- Closes the cable opening at the back of a welding robot's iron base and carries its two supply sockets. 800 a year.
- Datum: the base's centre line and mounting face, seen from behind.
- Base: a milled face, flat from −115 to 115 mm across and up to 132 mm high. The opening runs from −94 to 94 across and from 20 to 114 high. Six M5 threads sit at −104, 0 and 104 across, at heights 12 and 122.
- Power socket: centre at −64, height 67. Body behind the panel 34 × 84 mm; four M4 × 8 screws on 32 × 103 mm, through a 4 mm flange.
- Signal socket: centre at −8, height 67. Body 34 × 64 mm; the same screws on 32 × 83 mm.
- A 20 mm push-in plug at 56, height 92, for a later hose.
- Heavy plugs are pulled and knocked by hand. Spatter and fume outside.

The power socket decides the plate. Its screws lie at heights 15.5 and 118.5, while the opening ends at 20 and 114. There is iron behind them, so nuts can't go on and the screws mustn't come through. I tap the plate itself. The M4 × 8 screws reach 4 mm past the flange and end inside 5 mm of steel.

The plate is S235, laser-cut, tapped, tumbled and powder coated. The eight M4 threads are plugged for the coating, or the screws wouldn't go in. It measures 226 × 128 mm with 5 mm corners, and laps the opening by 19 mm at the sides and 17 mm above and below. The cut-outs are 35 × 85 and 35 × 65 mm, which leaves 0.5 mm round each socket's body and a 21 mm web between them. Six 5.5 mm holes take the M5 screws, so sockets and plate can be put together on the bench and fitted as one panel.

The model, in FreeCAD:

```python
"""Connector plate.

The origin is on the base's centre line in its mounting face. Z is the height, and the brief's places across run toward -Y.
The base's milled face lies at X = -300, and the outside is toward -X.
"""

import FreeCAD as App
import Part
from FreeCAD import Vector


def grid(xs, ys):
    return [(x, y) for k, x in enumerate(xs) for y in (ys[::-1] if k % 2 else ys)]


BOX_X = -300
PANEL_T = 5  # the sockets' screws end inside it
PANEL_BOLTS = grid((-104, 0, 104), (12, 122))
SOCKETS, SOCKET_Z = {"power": (-64, 103), "signal": (-8, 83)}, 67  # place across the connector plate, and screw pitch: housing sizes 16B and 10B
SOCKET_BOLTS = [(y + a, SOCKET_Z + b) for y, pitch in SOCKETS.values() for a, b in grid((-16, 16), (-pitch / 2, pitch / 2))]
GAS_PORT = (56, 92)
PANEL_CLEARANCE = 5.5  # M5
SOCKET_THREAD = 4  # M4, tapped right through


def prism(x0, x1, y0, y1, r):
    """A block through the plate's thickness, from places across and heights, with rounded corners."""
    block = Part.makeBox(PANEL_T, x1 - x0, y1 - y0, Vector(BOX_X - PANEL_T, -x1, y0))
    corners = [e for e in block.Edges if e.BoundBox.XLength > PANEL_T / 2]
    return block.makeFillet(r, corners)


def rods(points, d):
    return [Part.makeCylinder(d / 2, PANEL_T, Vector(BOX_X, -x, y), Vector(-1, 0, 0)) for x, y in points]


plate = prism(-113, 113, 3, 131, 5)

holes = rods(PANEL_BOLTS, PANEL_CLEARANCE)
for y, pitch in SOCKETS.values():
    holes.append(prism(y - 17.5, y + 17.5, SOCKET_Z - pitch / 2 + 9, SOCKET_Z + pitch / 2 - 9, 3))
holes += rods([GAS_PORT], 20)
holes += rods(SOCKET_BOLTS, SOCKET_THREAD)

result = plate.cut(holes)
Part.show(result)
```
